A short pipe leads gas from one port of a high-vacuum shut-off valve into a tube that leans at 45°. Positions are measured from the port's face.

- **Port end:** it enters the socket of a 304 stainless insert. The socket is 25.5 mm wide and its bottom lies 4.3 mm behind the face. The insert's bore is 22.2 mm.
- **Inner end:** it joins the leaning tube, 25.4 × 1.6 mm in 304. The two axes cross 18.3 mm behind the face, and the leaning tube is cut on the plane that halves the angle.
- **Bolt ring:** a loose ring with a 26 mm bore turns on the pipe. Its back is 11.9 mm behind the face and must clear the inner joint.
- **Load:** vacuum inside and 1 bar outside. The 1 kg valve may hang from this pipe, with its centre of gravity up to 100 mm away.
- **Bake:** 150 °C.
- **Quantity:** 300 a year.

Both neighbours are 304 with a 22.2 mm bore, so I use the leaning tube's own stock, 25.4 × 1.6 mm. Like metals weld without filler, and the bore runs through without a step. The tube enters the 25.5 mm socket with 0.1 mm of play and passes through the bolt ring with 0.6 mm.

One end is sawn square, to sit on the socket's bottom. The other is sawn at 22.5°, half the turn, so that both cut ends are the same ellipse and meet all round. A bend would need a radius and straight ends, for which 18.3 mm leaves no room.

Length on the axis is 18.3 − 4.3 = 14 mm. The mitre's short side ends 13.0 mm behind the face, which leaves 1.1 mm between the bolt ring and the joint.

Strength does not set the wall. Air outside gives 0.1 × 12.7 / 1.6 = 0.8 MPa. The hanging valve gives 10 N × 100 mm / 670 mm³ = 1.5 MPa.

CAD program (OpenSCAD, mm):

```openscad
// Short tube. z = 0 is its square end, 4.3 mm behind the port's face, and z runs inward.

$fn = 96;

SET_BACK = 4.3;  // from the face to the tube's end
SHORT_REACH = 18.3;
LEAN = 45;
TUBE_D = 25.4;
TUBE_WALL = 1.6;
TUBE_BORE = TUBE_D - 2 * TUBE_WALL;
MITRE = LEAN / 2;
SHORT_TUBE_L = SHORT_REACH - SET_BACK;

// A sleeve on the piece's axis, from z upward.
module ring(outer, inner, z, height) {
    translate([0, 0, z])
        linear_extrude(height)
            difference() {
                circle(d = outer);
                circle(d = inner);
            }
}

module tube(length) {
    difference() {
        ring(TUBE_D, TUBE_BORE, 0, length + TUBE_D);

        // The mitre, through the axis at the tube's length
        translate([0, 0, length])
            rotate([0, -MITRE, 0])
                translate([-TUBE_D, -TUBE_D, 0])
                    cube(2 * TUBE_D);
    }
}

tube(SHORT_TUBE_L);
```
